When a caddy is pushed into a kerb, the pool cleaner lying on it must not roll off the front. This part prevents that.

Positions are from the middle of the caddy's axle: x forward, y across, z up, in mm.

- It stands on the nose of the cradle, a steel tube of 25 × 1.2 with its centre at z 62.5. In plan the nose runs straight across at x 592 between y ±45, then curves back at a radius of 105 into rails at y ±150.
- The cleaner's front rollers are soft, 116 in diameter, with their axis at x 516, z 132.5. They cover y 12 to 170 on both sides.
- Load: the 11 kg cleaner stopped at 1.1 g, 120 N forward at the height of the roller axis.
- The cleaner is lifted out upward, often dripping with chlorinated water.
- Yearly need: 4,000.

A roller climbs over anything lower than its axis, so the stop must reach above z 132.5. A hoop of round rod does this with two bends. Its top bar has its centre at z 146.

The legs stand at y ±62, where both rollers meet them, and at x 590.6 on the curved part of the nose. That leaves about 13 mm to the sponges, so the cleaner drops in without rubbing.

Each leg takes 60 N, 57.5 mm above the tube: 3.5 N m. In 8 mm rod, with a section modulus of 50 mm³, that is 69 MPa, well under the 235 MPa yield of S235.

The legs pass through the tube's upper wall and end just above the lower one, so the upper wall and its weld carry the bending. Mild steel welds to the cradle, and both are powder coated together afterwards. The 16 mm bends leave no sharp corner.

The model, in CadQuery:

```python
"""Front stop. The origin is the middle of the caddy's axle, but forward is -x here."""

import math
import cadquery as cq

PIPE_D = 25
PIPE_WALL = 1.2
FRAME_Y = 150
RAIL_Z = 62.5
NOSE_X = -592
NOSE_BEND = 105
STOP_D, STOP_Y, STOP_TOP, STOP_BEND = 8, 62, 146, 16
STOP_X = NOSE_X + NOSE_BEND - math.sqrt(NOSE_BEND ** 2 - (STOP_Y - FRAME_Y + NOSE_BEND) ** 2)
STOP_FOOT = RAIL_Z - PIPE_D / 2 + 2 * PIPE_WALL


def stop_path():
    """The hoop in front of the robot; its legs stand in the nose of the cradle."""
    return (
        cq.Workplane("YZ", origin=(STOP_X, 0, 0))
        .moveTo(-STOP_Y, STOP_FOOT)
        .lineTo(-STOP_Y, STOP_TOP - STOP_BEND)
        .tangentArcPoint((-STOP_Y + STOP_BEND, STOP_TOP), relative=False)
        .lineTo(STOP_Y - STOP_BEND, STOP_TOP)
        .tangentArcPoint((STOP_Y, STOP_TOP - STOP_BEND), relative=False)
        .lineTo(STOP_Y, STOP_FOOT)
        .wire()
    )


stop = (
    cq.Workplane("XY", origin=(STOP_X, -STOP_Y, STOP_FOOT))
    .circle(STOP_D / 2)
    .sweep(stop_path())
)

result = stop
```
